- Upper half of a small gearbox that turns a robot's side brush; it also carries the motor.
- Datum: motor axis, at the top face of the lower cover; X toward the brush spindle, Z up.
- Motor: 24.4 mm across, stands on top with its shaft down; 6.4 mm boss, two M2.5 screws at Y ±8.5.
- Gear pins, 2 mm: at X 13 and 25.75, standing up to Z 11.5 from the cover. Spindle at X 38.5.
- The largest gears are 20.7 mm across. The one at X 13 reaches up to Z 10.1, the one at X 25.75 to Z 6.7.
- Chassis bosses for 2.9 mm screws end at Z 10.6, at (19, ±16.5) and (55, 0).
- Brush torque up to 0.15 N m; greased gears; dust and hair outside.
- 120,000 a year, two per robot.

I mould the case in ABS as a shallow upturned tray. A 2 mm top plate at Z 10.6 carries a 1.7 mm wall down to the cover. The wall keeps a little over 1 mm from the gears. Three ears run out of the plate on to the chassis bosses, so the same screws hold the case and clamp the cover under it.

The upper gear has 0.5 mm under the plate. The lower one would have room to climb, so a boss comes down to 0.2 mm above it. That boss is only 4.2 mm across, because the upper gear's rim passes 0.3 mm beside it.

Blind 2.1 mm holes steady the pins' upper ends. The motor's screws go in from inside. Counterbores sink their heads partly into the plate and leave 1.5 mm under them.

CAD program (CadQuery, mm):

```python
"""Brush gear case."""

import math
import cadquery as cq

WALL = 2
DRAFT = 0.6
THIN_INSIDE_R = 0.8
SCREW_CLEAR = 3.2
MOTOR_CLEAR = 2.8
MOTOR_SEAT = 1.5
MOTOR_HEAD = 5.4
PIN_D = 2
BRUSH_MOTOR = (24.4, 18.4, 6.4, 8.5)
MOTOR_BOSS = 6.4
BRUSH_TRAIN = [(0.5, 12, 40), (0.5, 11, 40), (0.5, 11, 40)]  # 44 to 1
BRUSH_LEVEL = 3.4
BRUSH_CASE_R, BRUSH_EARS = 13.2, [(19, 16.5), (19, -16.5), (55, 0)]


def shafts(train):
    """Where the shafts of a gear train stand along its line, from the motor on."""
    return [sum(m * (a + b) / 2 for m, a, b in train[:k]) for k in range(len(train) + 1)]


BRUSH_SHAFTS = shafts(BRUSH_TRAIN)
BRUSH_TOP = 3 * BRUSH_LEVEL + 0.4


def holes(places, d, z0, z1):
    return cq.Workplane("XY", origin=(0, 0, z0)).pushPoints(places).circle(d / 2).extrude(z1 - z0)


def brush_plan(plane, r):
    length = BRUSH_SHAFTS[-1]
    return cq.Workplane(plane).pushPoints([(length / 2, 0)]).slot2D(length + 2 * r, 2 * r)


BRUSH_PINS, BRUSH_OUT = [(x, 0) for x in BRUSH_SHAFTS[1:3]], (BRUSH_SHAFTS[3], 0)


def make_brush_case():
    top = BRUSH_TOP + WALL
    ear_w = 6.4
    side_x, side_y = BRUSH_EARS[0]
    end_x = BRUSH_EARS[2][0]
    up = cq.Plane(origin=(0, 0, BRUSH_TOP), xDir=(1, 0, 0), normal=(0, 0, 1))
    down = cq.Plane(origin=(0, 0, BRUSH_TOP), xDir=(1, 0, 0), normal=(0, 0, -1))

    # the plate with its screw ears
    plate = (
        brush_plan(up, BRUSH_CASE_R)
        .extrude(WALL)
        .pushPoints([(side_x, 0)])
        .slot2D(2 * side_y + ear_w, ear_w, 90)
        .extrude(WALL)
        .pushPoints([((BRUSH_OUT[0] + end_x) / 2, 0)])
        .slot2D(end_x - BRUSH_OUT[0] + ear_w, ear_w)
        .extrude(WALL)
    )

    # the drafted wall, with the room inside rounded at the plate
    wall = brush_plan(down, BRUSH_CASE_R).extrude(BRUSH_TOP, taper=DRAFT)
    room_r = BRUSH_CASE_R - 1.7 + BRUSH_TOP * math.tan(math.radians(DRAFT))
    room = (
        brush_plan(cq.Plane.XY(), room_r)
        .extrude(BRUSH_TOP, taper=DRAFT)
        .faces(">Z")
        .edges()
        .fillet(THIN_INSIDE_R)
    )
    case = plate.union(wall).cut(room)

    # the boss of the second pin
    boss = (
        cq.Workplane(down)
        .pushPoints([BRUSH_PINS[1]])
        .circle(4.2 / 2)
        .extrude(BRUSH_TOP - (2 * BRUSH_LEVEL + 0.1), taper=DRAFT)
    )
    motor_screws = [(0, BRUSH_MOTOR[3]), (0, -BRUSH_MOTOR[3])]
    return (
        case.union(boss)
        .cut(holes(BRUSH_PINS, PIN_D + 0.1, 0, BRUSH_TOP + 1.1))
        .cut(holes([(0, 0)], MOTOR_BOSS + 0.1, BRUSH_TOP, top))
        .cut(holes(motor_screws, MOTOR_CLEAR, BRUSH_TOP, top))
        .cut(holes(motor_screws, MOTOR_HEAD, BRUSH_TOP - THIN_INSIDE_R, top - MOTOR_SEAT))
        .cut(holes(BRUSH_EARS, SCREW_CLEAR, BRUSH_TOP, top))
    )


result = make_brush_case()
```
